- Carries one hydraulic quick coupling on the side of a log grapple, where the operator joins it by hand.
- Seat: a flat steel shoulder about 50 mm high, leaning 20° from upright, with two holes for M8 bolts. The second hole is 21 mm up the slope from the first. The first, lower one is 18 mm up the slope from the lower end of the flat.
- Coupling centre, from the lower hole: 45 mm up the slope and 38 mm off the surface. Its axis runs level along the shoulder, and its bearing face is 14 mm to one side of the bolts.
- Coupling: M18 x 1.5 stem, 17 mm long, with a 9 mm thick nut, 24 mm across flats.
- Load: up to 300 N of hand push along the coupling.
- Outdoors, with brushing branches.
- Two per grapple, 600 a year.

The coupling's face stands square to the seat, so this is an angle: one laser-cut blank of S355 and one 90° fold.

The push sets the thickness. 300 N about 36 mm above the fold is 11 N m. Over a fold 43 mm long, 3 mm sheet sees about 170 MPa on average. Sheet of 2 mm would see about 380 and yield. The push also passes 35.5 mm up the slope from the fold's middle, and so twists the upright with another 11 N m. Together they bring the 3 mm sheet to about 220 MPa, still well under the 355 at which S355 yields.

The foot is 43 mm long, so it lies wholly on the flat of the shoulder. Its bolt holes are 17 mm from the upright's outer face, which keeps the bolt heads off the bend. The upright leans up the slope to a round eye of 26 mm radius with an 18.5 mm hole. The eye leaves 12 mm of sheet round the nut's corners, and its edges run in straight tangents to the foot. The laser leaves sharp edges, and the operator's hand comes close to them: the flat blank is tumbled until they are broken by 0.3 mm, and only then folded and painted.

CAD program (CadQuery, mm):

```python
"""Coupling bracket. z = 0 is the seat and y = 0 the upright's outer face; x runs up the slope from the foot's middle, 9.5 mm above the lower hole."""

from math import acos, atan2, cos, degrees, dist, radians, sin
import cadquery as cq

CLEARANCE = {6: 6.6, 8: 9, 12: 13.5}
BRACKET_T, BRACKET_W, BRACKET_FOOT, BRACKET_TOE = 3, 32, (9, 52), 14   # foot, bolts and eye are measured up the slope, from 21 mm below the lower hole
BRACKET_BOLT_X, BRACKET_BOLTS, BRACKET_EYE, BRACKET_R = 17, (21, 42), (66, 38), 26
BULKHEAD = 18                                                     # the coupling's stem: M18 x 1.5


def polar(r, angle):
    return r * cos(radians(angle)), r * sin(radians(angle))


def heading(a, b):
    return degrees(atan2(b[1] - a[1], b[0] - a[0]))


def on_rim(angle):
    """The point of the eye's rim at an angle, in x and z."""
    x, z = polar(BRACKET_R, angle)
    return BRACKET_HOLE[0] + x, BRACKET_HOLE[1] + z


def bend(half, radius, t, start):
    """The strip, 2 x half long, of a sheet folded square up from y = start."""
    def at(r, angle):
        y, z = polar(r, angle)
        return start + y, radius + t + z

    return (
        cq.Workplane("YZ", origin=(-half, 0, 0))
        .moveTo(*at(radius + t, -90))
        .threePointArc(at(radius + t, -45), at(radius + t, 0))
        .lineTo(*at(radius, 0))
        .threePointArc(at(radius, -45), at(radius, -90))
        .close()
        .extrude(2 * half)
    )


BRACKET_LONG = BRACKET_FOOT[1] - BRACKET_FOOT[0]
BRACKET_MID = sum(BRACKET_FOOT) / 2
BRACKET_HOLE = (BRACKET_EYE[0] - BRACKET_MID, BRACKET_EYE[1])

half = BRACKET_LONG / 2

# The foot, with x up the shoulder
foot = (
    cq.Workplane("XY", origin=(0, -BRACKET_W, 0))
    .box(BRACKET_LONG, BRACKET_W - 2 * BRACKET_T, BRACKET_T, centered=(True, False, False))
    .edges("|Z and <Y")
    .fillet(3)
    .faces(">Z")
    .workplane(origin=(0, 0, BRACKET_T))
    .pushPoints([(s - BRACKET_MID, -BRACKET_BOLT_X) for s in BRACKET_BOLTS])
    .hole(CLEARANCE[8])
)

# The upright with its eye
toe, heel = (-half, BRACKET_TOE), (half, 2 * BRACKET_T)
touch = [
    on_rim(heading(BRACKET_HOLE, p) + way * degrees(acos(BRACKET_R / dist(BRACKET_HOLE, p))))
    for p, way in ((toe, -1), (heel, 1))
]
upright = (
    cq.Workplane("XZ")
    .polyline([touch[0], toe, (-half, 2 * BRACKET_T), heel, touch[1]])
    .threePointArc(on_rim(45), touch[0])
    .close()
    .pushPoints([BRACKET_HOLE])
    .circle((BULKHEAD + 0.5) / 2)
    .extrude(BRACKET_T)
)

result = foot.union(bend(half, BRACKET_T, BRACKET_T, -2 * BRACKET_T)).union(upright)
```
